- It carries two antennas and steadies the battery leads at the tail of a drone.
- Datum: midway between the feet of two posts, y aft, z up. The posts are 6 mm across and 30 mm tall, at x ±16, between two decks.
- An SMA bulkhead socket, 6.35 mm thread and 8 mm hexagon, sits at (0, 14, 22.5). It points aft, 42° above level, and mustn't turn when tightened. Its cable leaves below.
- The antenna weighs 12 g and reaches about 190 mm from the socket. It sees 5 g and knocks in landings.
- A receiver dipole, 4 mm thick at its root, lies across at y 33, z 4.2, and must come out by hand.
- Two leads, 6.2 mm thick, pass at x ±5.5, y 0, z 24.5, parallel to the SMA antenna, and mustn't slide.
- Outdoors. 2,000 a year.

A long antenna on a rigid bracket would break something in a rough landing, so the mount is moulded in TPU, which bends and returns.

Two sleeves with 1.6 mm walls slip over the posts, and the decks trap them. Between them stands a hood with a sloping deck, 4.4 mm thick, that sets the antenna's 42°. A hexagonal pocket in its underside, 8 mm across flats, keeps the socket from turning and leaves 2.2 mm to clamp. The hood is open below and at both ends for the cable.

The dipole snaps into two 4 mm seats through mouths of about 3.35 mm. The leads pass through closed eyes of 6.0 mm, which squeeze them by 0.2 mm.

The mould parts at the foot, and the walls have draft. The rubbery pocket strips off its core. The socket hole and the eyes slant across the pull, so they are drilled afterwards in one jig, which saves slides in the mould.

CAD program (CadQuery, mm):

```python
"""Tail mount."""

import math
import cadquery as cq

SIDES = (1, -1)
CORNERS = [(-1, -1), (-1, 1), (1, 1), (1, -1)]
POST_D = 6
POST_H = 30
REAR_POST = (16, 105)
BATTERY_LEAD_D = 6.2
SLEEVE_D, MOUNT_WALL, MOUNT_DRAFT, SHUT_DRAFT = 9.8, 2.2, 0.6, 3
WEDGE_W, WEDGE_FRONT, WEDGE_BACK, WEDGE_H = 17.5, 8, 25, 27
SMA_SEAT = (14, 22.5)
SMA_HOLE = 6.5
SMA_AF = 8
SMA_POCKET = 2.2
EYE_AT, EYE_D, BRIDGE_SIZE, BRIDGE_SPAN, BRIDGE_END = (5.5, 24.5), BATTERY_LEAD_D - 0.2, (10, 4.5), (8.5, 13.5), 0.55  # closed eyes that squeeze the battery leads
MAST_ANGLE = 42
DIPOLE_AT = (33, 4.2)
DIPOLE_ROOT_D = 4
CLIP_SPAN, CLIP_W, CLIP_H, CLIP_MOUTH, WEB_H = (6.2, 17.2), 8, 7.4, 3.3, 20


def pair(x, y):
    return [(side * x, y) for side in SIDES]


MAST_DIR = (0, math.cos(math.radians(MAST_ANGLE)), math.sin(math.radians(MAST_ANGLE)))
SMA_PLANE = cq.Plane(origin=(0, *SMA_SEAT), xDir=(1, 0, 0), normal=MAST_DIR)
BRIDGE = cq.Plane(origin=(0, 0, EYE_AT[1]), xDir=(1, 0, 0), normal=MAST_DIR)


def above_deck(depth):
    """Everything above the plane that lies this deep under the sloping deck."""
    return cq.Workplane(SMA_PLANE).workplane(offset=-depth).rect(200, 200).extrude(100)


def mount_wedge():
    """The outside of the hood whose sloping deck carries the antenna socket."""
    return (
        cq.Workplane("XY")
        .moveTo(0, (WEDGE_FRONT + WEDGE_BACK) / 2)
        .rect(WEDGE_W, WEDGE_BACK - WEDGE_FRONT)
        .extrude(WEDGE_H, taper=SHUT_DRAFT)
        .cut(above_deck(0))
    )


def mount_rooms():
    """The hood's inside, open at both ends and below, the pocket that keys the antenna socket, and the bores for the standoffs."""
    corner_r = SMA_AF / 2 / math.cos(math.radians(30))
    hexagon = [(corner_r * math.cos(math.radians(a)), corner_r * math.sin(math.radians(a))) for a in range(30, 390, 60)]
    pocket = cq.Workplane(SMA_PLANE).workplane(offset=-MOUNT_WALL).polyline(hexagon).close().extrude(-SMA_POCKET)
    bores = (
        cq.Workplane("XY")
        .pushPoints(pair(REAR_POST[0], 0))
        .circle(POST_D / 2 + POST_H * math.tan(math.radians(MOUNT_DRAFT)))
        .extrude(POST_H, taper=MOUNT_DRAFT)
    )
    return (
        cq.Workplane("XY")
        .rect(WEDGE_W - 2 * MOUNT_WALL, 4 * WEDGE_BACK)
        .extrude(WEDGE_H, taper=SHUT_DRAFT)
        .cut(above_deck(MOUNT_WALL + SMA_POCKET))
        .union(pocket)
        .intersect(mount_wedge())
        .union(bores)
    )


def snap_slot(d, mouth, reach):
    """A round seat under a flared mouth."""
    # the flare's side, x = foot + slope * y, meets the seat at (x, y)
    slope = 0.9 / 3
    foot = mouth / 2 - slope
    y = (math.sqrt((d / 2) ** 2 * (1 + slope**2) - foot**2) - foot * slope) / (1 + slope**2)
    x = foot + slope * y
    return (
        cq.Workplane("YZ", origin=(0, *DIPOLE_AT))
        .moveTo(-x, y)
        .threePointArc((0, -d / 2), (x, y))
        .lineTo(mouth / 2 + 0.9, 4)
        .lineTo(-mouth / 2 - 0.9, 4)
        .close()
        .extrude(reach, both=True)
    )


def bridge_sections():
    """Corners of the sloping bar that carries the eyes, from sleeve to sleeve; it narrows into both."""
    width, thick = BRIDGE_SIZE
    stations = sorted((side * x, size) for side in SIDES for x, size in zip(BRIDGE_SPAN, (1, BRIDGE_END)))
    return [[BRIDGE.toWorldCoords((x, u * size * width / 2, v * size * thick / 2)) for u, v in CORNERS] for x, size in stations]


post_x, cheek_x = REAR_POST[0], (WEDGE_W - MOUNT_WALL) / 2

mount = cq.Workplane("XY").moveTo(post_x, 0).circle(SLEEVE_D / 2).extrude(POST_H, taper=MOUNT_DRAFT)
for start, end, height in (((post_x, 0), (cheek_x - 1, WEDGE_FRONT + 3), WEB_H), ((post_x - 0.5, 0), (post_x - 0.5, DIPOLE_AT[0]), CLIP_H - 1),
                           ((cheek_x + 0.5, WEDGE_BACK - 3), (cheek_x + 0.5, DIPOLE_AT[0]), CLIP_H - 1)):
    angle = math.degrees(math.atan2(end[1] - start[1], end[0] - start[0]))
    web = (
        cq.Workplane("XY")
        .moveTo((start[0] + end[0]) / 2, (start[1] + end[1]) / 2)
        .slot2D(math.dist(start, end) + MOUNT_WALL, MOUNT_WALL, angle)
        .extrude(height, taper=MOUNT_DRAFT)
    )
    mount = mount.union(web)

clip = (
    cq.Workplane("XY")
    .moveTo(sum(CLIP_SPAN) / 2, DIPOLE_AT[0])
    .rect(CLIP_SPAN[1] - CLIP_SPAN[0] - 2 * 0.5, CLIP_W - 2 * 0.5)
    .offset2D(0.5)
    .extrude(CLIP_H, taper=1)
)
mount = mount.union(clip).mirror("YZ", union=True)

bridge = cq.Solid.makeLoft([cq.Wire.makePolygon(corners, close=True) for corners in bridge_sections()], True)
eyes = cq.Workplane(BRIDGE).pushPoints(pair(EYE_AT[0], 0)).circle(EYE_D / 2).extrude(BRIDGE_SIZE[1], both=True)
sma_hole = cq.Workplane(SMA_PLANE).circle(SMA_HOLE / 2).extrude(-MOUNT_WALL)

result = (
    mount.union(cq.Workplane(obj=bridge))
    .cut(eyes)
    .union(mount_wedge())
    .cut(mount_rooms())
    .cut(sma_hole)
    .cut(snap_slot(DIPOLE_ROOT_D, CLIP_MOUTH, 2 * post_x))
)
```
